Each corner of a driverless carrier shows a signal lamp and a recessed emergency stop, both carried by this removable cover. It drops into a recess of 123 × 239 mm, 2 mm deep with 8 mm corner radii, and must lie flush there on four M4 threads spaced 100 × 216 mm. Measured from its middle, a steel cup of 90 mm outside and 85 mm inside diameter, which holds the stop button, is welded to its back 47 mm above, and a 72 mm lamp with a 22 mm threaded barrel sits 59 mm below; 80 a year, indoors.

Flush in a 2 mm recess means 2 mm sheet. DC01 is laser-cut to 120 × 236 mm with 7 mm corner radii, which leaves 1.5 mm of air round the edge for paint and for getting the plate out again.

The upper opening is 86 mm. That is just wider than the cup's inside, so no edge stands into the hand's way to the button, and the plate still laps the cup's rim by 2 mm all round for the weld.

The lamp needs only a 22.3 mm hole, as its own lens covers the rest. Between lens and cup opening, 27 mm of plain sheet remains. The four screw holes are 4.5 mm. Powder coating follows the welding, so that it covers the seam as well.

The model, in build123d:

```python
"""Lamp plate."""

from build123d import *

LAMP_PLATE_W = 120
LAMP_PLATE_H = 236
LAMP_PLATE_T = 2
LAMP_SCREW_IN = 10
STOP_DZ = 47
LAMP_DZ = -59
CUP_D = 90
PANEL_HOLE = 22.3
BASE = (Align.CENTER, Align.CENTER, Align.MIN)
MIDDLE = [(0, 0)]
CLEAR = {3: 3.4, 4: 4.5, 5: 5.5, 6: 6.6, 8: 9, 10: 11, 12: 13.5, 16: 17.5, 20: 22}


def corners(dx, dy, about=(0, 0)):
    return [(about[0] + x, about[1] + y) for x in (-dx, dx) for y in (-dy, dy)]


def oblong(w, h, r=0.0, at=(0, 0)):
    with BuildSketch() as sketch:
        with Locations(at):
            RectangleRounded(w, h, r) if r else Rectangle(w, h)
    return sketch.sketch


def raise_(sketch, z0, z1, mode=Mode.ADD):
    extrude(Pos(0, 0, z0) * sketch, z1 - z0, dir=(0, 0, 1), mode=mode)


def boss(d, z0, z1, at=MIDDLE, on=Plane.XY, mode=Mode.ADD):
    with Locations(*[on.location * Pos(x, y, min(z0, z1)) for x, y in at]):
        Cylinder(d / 2, abs(z1 - z0), align=BASE, mode=mode)


def hole(d, z0, z1, at=MIDDLE, on=Plane.XY):
    boss(d, z0, z1, at, on, Mode.SUBTRACT)


def plate(sketch, t, *holes):
    """A flat piece with through holes, each (diameter, places)."""
    with BuildPart() as part:
        raise_(sketch, 0, t)
        for d, at in holes:
            hole(d, 0, t, at)
    return part.part


LAMP_HOLES = corners(LAMP_PLATE_W / 2 - LAMP_SCREW_IN, LAMP_PLATE_H / 2 - LAMP_SCREW_IN)

result = plate(oblong(LAMP_PLATE_W, LAMP_PLATE_H, 7), LAMP_PLATE_T, (CUP_D - 4, [(0, STOP_DZ)]), (PANEL_HOLE, [(0, LAMP_DZ)]), (CLEAR[4], LAMP_HOLES))
```
